Two crossbars lie over the frame rails at the tail of a towing robot and hold its hitch. Design one bar that serves in both places.

Measured from the bar's middle, at the rails' top face:
- The rails are 30 mm wide, with their centres 135 to each side.
- The hitch rests 30 above the rails. One M12 bolt goes up through the bar's middle, inside a steel sleeve of 20 mm outside diameter and 30 long that takes the clamping force.
- The rear body panel is held by two M6 screws, 82 to each side and 15 up. They enter from the rear, and nobody can reach behind them.
- Load on one bar at the middle: 700 N to the rear together with 610 N up or down.
- 200 a year, outdoors.

Rails and hitch are 30 mm apart, so a 30 x 30 x 2 square tube fills the height without packing. In S235 it is cheap stock that welds well. I saw it to 320 mm, which runs 10 mm past each rail's outer edge and leaves a ledge for the weld.

The weak section is the middle, where the sleeve needs a 20.25 mm hole in both the top and the bottom wall. Over the 270 mm span, 700 N gives 47 N m sideways and 610 N gives 41 N m upright. Even without counting the sleeve, that adds up to about 80 MPa, well inside the steel's 235.

For the panel screws, two 9 mm holes in the rear wall take M6 rivet nuts, which set from one side. Both bars get the holes, though only the rear one uses them, so there is a single part to saw and stock. Mild steel rusts outdoors, so the bars are painted with the frame once they are welded on, and the rivet nuts go in after that.

The model, in CadQuery:

```python
"""Hitch bar. It runs along x from the centre of one end, 15 above the rails' top face; z is up and the rear lies at -y."""

import cadquery as cq

SIDES = (-1, 1)
TAIL_SCREW_Y = 82
TUBE, TUBE_WALL, TUBE_R = 30, 2, 4
END_BAR_L = 320
CRUSH_D = 20
RIVET_NUT_D = 9


def frame_tube(length):
    """A square tube along x from the origin."""
    inner = TUBE - 2 * TUBE_WALL
    bore = (
        cq.Workplane("XY")
        .box(length, inner, inner, centered=(False, True, True))
        .edges("|X").fillet(TUBE_R - TUBE_WALL)
    )
    return (
        cq.Workplane("XY")
        .box(length, TUBE, TUBE, centered=(False, True, True))
        .edges("|X").fillet(TUBE_R)
        .cut(bore)
    )


result = (
    frame_tube(END_BAR_L)
    .copyWorkplane(cq.Workplane("XZ", origin=(END_BAR_L / 2, -TUBE / 2, 0)))
    .pushPoints([(s * TAIL_SCREW_Y, 0) for s in SIDES])
    .hole(RIVET_NUT_D, 2 * TUBE_WALL)
    .copyWorkplane(cq.Workplane("XY", origin=(END_BAR_L / 2, 0, TUBE / 2)))
    .pushPoints([(0, 0)])
    .hole(CRUSH_D + 0.25)
)
```
